The floor of a mobile robot's driving base ties four castors to the frame and carries the electrics. Origin at its middle, x right, y forward, mm.
- Castor bosses, 25 diameter, under frame posts: (±203, ±306).
- M8 spring bolts: (±172, 82); each spring pushes up with 1.06 kN. M6 studs: (±199, 10).
- M5 screws: (±97, ±95), (±97, ±270), (±223, ±130), (±52, ±379); also pairs 135 apart in y, centred on (±140, ±195) and (140, 0).
- M4 screws: patterns 58 × 114 and 92 × 70, centred on (−143, −28).
- 3.5 mm tapping screws pass upward: ±(233, 378), ±(216, 389).
- The middle bay, 570 long, opens into a welded keel, 166 wide inside. Switch leads rise from the keel at y = ±338.
- Scanner heads, 92 across, reach down to the top face at ±(−232, 388) and tilt 1°.
- Skirts stand at x = ±267, y = ±423.
- The upper charging contact, on the front skirt at x = 0, ends at y = 409, level with the plate; its screw and lead need room behind it.

Almost everything in the base is screwed to this plate, so its thickness follows from the threads. At 5 mm an M5 screw gets six turns and an M6 stud five, and no nuts are needed underneath. Laser-cut S235 welds readily to posts, bosses and keel.

The outline is 476 × 792 mm, inside the skirts. Two opposite corners are cut back to x = 168 and y = 328, which frees the scanner heads to tilt. The middle opening is 156 × 570 mm: narrower than the keel, so the keel's walls meet solid plate 5 mm outside its edge. Two slots of 250 × 50 mm at y = ±328 let the switch leads up.

The boss holes are 25.3 mm, a slip fit for welding, and the spring bolts pass through 9 mm holes. Each end also has a notch of 68 × 24 mm; the front one leaves 37 mm behind the charging contact for its screw and lead. All inner corners are rounded.

CAD program (build123d, mm):

```python
"""Chassis plate. The floor of both side bays, cut back at the scanners' corners."""

from math import acos, sin, tan
from build123d import *

SIDES = (-1, 1)  # left, right
SKIRT_X = 270
SKIRT_Y = 426
SKIRT_SCREW_IN = 47  # from the skirt's face
SIDE_BRACKET_Y, END_BRACKET_X = 130, 52
BUMPER_SCREWS = [(233, 378), (216, 389)]
POST_X = 203
POST_Y = 306
CHASSIS_X = 238
CHASSIS_Y = 396
CHASSIS_T = 5
CUT_BACK = (168, 328)  # the chassis plate's corner under each scanner
BAY_X = 85
BAY_Y = 285
RAIL_FOOT_X, RAIL_FOOT_Y = 97, (-270, -95, 95, 270)
BAY_OPENING = 2 * BAY_X - 14
DIN_X = 140
DIN_PITCH = 135
DIN_RAILS = [(-DIN_X, 195), (-DIN_X, -195), (DIN_X, 195), (DIN_X, 0), (DIN_X, -195)]
DRIVER_AT, DRIVER_HOLES, GUARD_HOLES = (-143, -28), (58, 114), (92, 70)
ROCKER_X = 194
ROCKER_T = 10
SPRING_X = 172
SPRING_Y = 82
SPRING_GUIDE = (18, 9, 92)
BUMP_STUD = (6, 10)
BUMP_STOP_Y = 10


def grid(pitches, centre=(0, 0)):
    """The four corners of a hole pattern."""
    return [(centre[0] + i * pitches[0] / 2, centre[1] + j * pitches[1] / 2) for j in SIDES for i in SIDES]


def rounded_corner(before, corner, after):
    """A sharp corner's point, or the start, middle and end of a round one."""
    b, r = Vector(corner[:2]), sum(corner[2:])
    if not r:
        return [b]
    u, v = (Vector(before[:2]) - b).normalized(), (Vector(after[:2]) - b).normalized()
    half = acos(u.dot(v)) / 2
    return [b + u * (r / tan(half)), b + (u + v).normalized() * (r / sin(half) - r), b + v * (r / tan(half))]


def with_neighbours(corners):
    return list(zip(corners[-1:] + corners[:-1], corners, corners[1:] + corners[:1]))


def outline(corners):
    """A sketch through corners (x, y), or (x, y, radius) where they are rounded."""
    turns = [rounded_corner(*three) for three in with_neighbours(corners)]
    with BuildSketch() as sketch:
        with BuildLine():
            for _, turn, following in with_neighbours(turns):
                if len(turn) == 3:
                    ThreePointArc(*turn)
                Line(turn[-1], following[0])
        make_face()
    face = sketch.sketch.face()
    return face if face.normal_at().Z > 0 else -face


def rounds(d, span, points=((0, 0),), plane=Plane.XY, mode=Mode.ADD):
    """Cylinders at points of a plane, between two heights above it."""
    with Locations(*[plane.location * Pos(*p, sum(span) / 2) for p in points]):
        Cylinder(d / 2, abs(span[1] - span[0]), mode=mode)


def holes(d, span, points=((0, 0),), plane=Plane.XY):
    rounds(d, span, points, plane, Mode.SUBTRACT)


def rectangle(w, h, r=0, at=(0, 0)):
    return outline([(at[0] + i * w / 2, at[1] + j * h / 2, r) for i, j in ((-1, -1), (1, -1), (1, 1), (-1, 1))])


POSTS = grid((2 * POST_X, 2 * POST_Y))
SPRING_POINTS = [(s * SPRING_X, SPRING_Y) for s in SIDES]
BUMP_STOPS = [(s * (ROCKER_X + ROCKER_T / 2), BUMP_STOP_Y) for s in SIDES]
RAIL_FEET = [(s * RAIL_FOOT_X, y) for s in SIDES for y in RAIL_FOOT_Y]
DIN_HOLES = [(x, y + s * DIN_PITCH / 2) for x, y in DIN_RAILS for s in SIDES]
SKIRT_HOLES = grid((2 * (SKIRT_X - SKIRT_SCREW_IN), 2 * SIDE_BRACKET_Y)) + grid((2 * END_BRACKET_X, 2 * (SKIRT_Y - SKIRT_SCREW_IN)))
BUMPER_HOLES = [(s * x, s * y) for s in (1, -1) for x, y in BUMPER_SCREWS]
BOSS_D = 25

x, y = CHASSIS_X, CHASSIS_Y
half = [(x, y, 8), (34, y, 3), (34, 372, 5), (-34, 372, 5), (-34, y, 3), (-CUT_BACK[0], y, 8), (-CUT_BACK[0], CUT_BACK[1], 20), (-x, CUT_BACK[1], 10)]
with BuildPart() as piece:
    extrude(outline(half + [(-a, -b, r) for a, b, r in half]), CHASSIS_T)
    extrude(rectangle(BAY_OPENING, 2 * BAY_Y, 10), CHASSIS_T, mode=Mode.SUBTRACT)
    for s in SIDES:
        extrude(rectangle(250, 50, 12, (0, s * 328)), CHASSIS_T, mode=Mode.SUBTRACT)
    holes(BOSS_D + 0.3, (0, CHASSIS_T), POSTS)
    holes(BUMP_STUD[0], (0, CHASSIS_T), BUMP_STOPS)
    holes(SPRING_GUIDE[1], (0, CHASSIS_T), SPRING_POINTS)
    holes(5, (0, CHASSIS_T), RAIL_FEET + DIN_HOLES + SKIRT_HOLES)
    holes(4, (0, CHASSIS_T), grid(DRIVER_HOLES, DRIVER_AT) + grid(GUARD_HOLES, DRIVER_AT))
    holes(4.2, (0, CHASSIS_T), BUMPER_HOLES)

result = piece.part
```
